- Job: the thumb surface on top of a hand-held dispenser, pressed once for each dose.
- It fits over a round plastic carrier, without tools or loose hardware. Datum: the carrier's axis and its flat top.
- The carrier's rim is 22.2 mm across and reaches from 0 to 2.9 mm below the datum. Under the rim the carrier narrows to 20.6 mm.
- At the end of each press, a setting ring wider than the cap stands 9 mm below the datum. The cap must not touch it.
- Thumb force: up to 30 N downward, for thousands of presses. The cap must not rattle or lift off in use.
- It is wiped with 70% ethanol and used at 4 to 40 °C, by bare or gloved hands.
- 10,000 a year.

A thumb presses here with up to 30 N, so the force should pass straight into the carrier. A shoulder inside the cap rests on the carrier's flat top, and the snap carries none of it.

The snap is a bead inside the skirt, 21.5 mm across, that springs over the 22.2 mm rim. It stretches by 0.7/21.5, or 3%, which acetal takes when the cap is fitted. The same springiness lets the moulded bead strip off a plain core, so the mould needs no slides. Two gaps interrupt the bead. Acetal also stands the ethanol.

The diameter follows from the rim: a 22.4 mm bore and a 1.6 mm wall on each side make 25.6 mm. The crown is 1.8 mm thick and domed by 1.2 mm, with a rounded edge for the thumb. The skirt ends 4.5 mm below the carrier's top and so stays 4.5 mm clear of the setting ring.

The part in CadQuery (millimetres):

```python
"""Button cap. Z = 0 is the skirt's lower edge; the carrier's flat top, the datum, is at z = 4.5."""

import math

import cadquery as cq

BUTTON_R = 12.8


def crown(top, x, z):
    """Halfway point of an arc that leaves (0, top) level and ends at (x, z)."""
    drop = top - z
    r = (x**2 + drop**2) / (2 * drop)
    return (x / 2, top - r + math.sqrt(r**2 - (x / 2) ** 2))


cap = (
    cq.Workplane("XZ")
    .moveTo(10.3, 4.5)
    .lineTo(11.2, 4.5)
    .lineTo(11.2, 1.7)
    .lineTo(10.75, 1.2)
    .lineTo(10.75, 0.9)
    .lineTo(11.2, 0)
    .lineTo(BUTTON_R, 0)
    .lineTo(BUTTON_R - 0.1, 4.6)
    .threePointArc((11.9, 6.6), (10, 7.8))
    .threePointArc(crown(9, 10, 7.8), (0, 9))
    .lineTo(0, 7.2)
    .threePointArc(crown(7.2, 9.5, 6), (9.5, 6))
    .close()
    .revolve(360, (0, 0, 0), (0, 1, 0))
)
cap = cap.cut(cq.Workplane("XY").box(22.6, 2.5, 1.7, centered=(True, True, False)))  # two gaps in the bead

result = cap
```
